The slewing deck is a 20 mm steel plate bolted to a ring bearing, and its tail hangs far out behind. We want it stiffened from below along a line 310 mm to each side of the slew axis. Twenty-four pieces a year.

Datum: the slew axis and the deck's underside.
- The bearing's teeth reach a radius of 288 mm, from 19 to 64 mm down.
- On one side, the cover of the slewing pinion comes back to 135 mm ahead of the axis. Both sides should use the same piece.
- Raised blade arms on the undercarriage come up to 31 mm below the deck, from about 675 mm out. The deck slews over them.
- On the pinion's side, a tapped M12 hole for the motor's foot comes through the deck 304.5 mm out and 616 mm behind the axis.

A 195 kg counterweight stands on the deck 1,288 mm behind the axis. With the motor, it bends the deck by about 3 kNm at the bearing's rear edge, and more when travelling over rubble.

Stiffness is the aim, so I stand a 15 mm S355 plate on edge, 60 mm deep. Together with a 200 mm strip of the 20 mm deck it has a second moment of about 1.58 × 10⁶ mm⁴. The bare strip has 0.13 × 10⁶, so the rib makes it about twelve times stiffer.

It is 730 mm long, from 80 mm ahead of the axis, clear of the pinion's cover, to 650 mm behind. On its line, 310 mm out, the inner face passes the bearing's teeth by 14 mm.

The full depth cannot run to the end. The tail corner swings at a radius of about 723 mm, where raised blade arms stand 31 mm below the deck. So the lower edge rises over the last 260 mm to a depth of 10 mm. A radius of 200 mm eases the start of that rise. It is laser-cut flat and welded to the deck. On the pinion's side the motor's M12 hole opens 4 mm past the rib's inner face. The inner weld there must leave a gap of 30 mm, centred on the hole, or it runs into the thread.

CAD program (FreeCAD, mm):

```python
"""Deck rib, seen from the side: x runs to the rear, with the slew axis at -110, and y runs up, with the deck's underside at 500."""

import math
import FreeCAD as App
import Part
from FreeCAD import Vector


def polar(r, angle, about=(0, 0)):
    return about[0] + r * math.cos(math.radians(angle)), about[1] + r * math.sin(math.radians(angle))


def heading(a, b):
    return math.degrees(math.atan2(b[1] - a[1], b[0] - a[0]))


CHEEK = 15
DECK_Z = 500
DECK_RIB_Y = (-190, 540)
DECK_RIB_H = 60


def outline(corners):
    """Draws a contour of straights and arcs."""
    runs, arcs, edges = [], {}, []
    for a, b in zip(corners, corners[1:] + corners[:1]):
        runs.append([a[:2], b[:2], heading(a, b)])
    for k, c in enumerate(corners):
        if len(c) < 3:  # a plain (x, y, r) is a corner with that fillet
            continue
        before, after = runs[k - 1], runs[k]
        turn = (after[2] - before[2] + 180) % 360 - 180
        back, hand = c[2] * abs(math.tan(math.radians(turn / 2))), math.copysign(90, turn)
        before[1], after[0] = polar(-back, before[2], c), polar(back, after[2], c)
        middle = polar(c[2], before[2] - hand + turn / 2, polar(c[2], before[2] + hand, before[1]))
        arcs[k] = Part.Arc(Vector(*before[1], 0), Vector(*middle, 0), Vector(*after[0], 0)).toShape()
    for k, (start, end, way) in enumerate(runs):
        if k in arcs:
            edges.append(arcs[k])
        edges.append(Part.LineSegment(Vector(*start, 0), Vector(*end, 0)).toShape())
    return Part.Face(Part.Wire(edges))


(a, b), low = DECK_RIB_Y, DECK_Z - DECK_RIB_H
profile = outline([(a, DECK_Z), (a, DECK_Z - 30), (a + 80, low, 60), (b - 260, low, 200), (b, DECK_Z - 10), (b, DECK_Z)])

result = profile.extrude(Vector(0, 0, CHEEK))
Part.show(result)
```
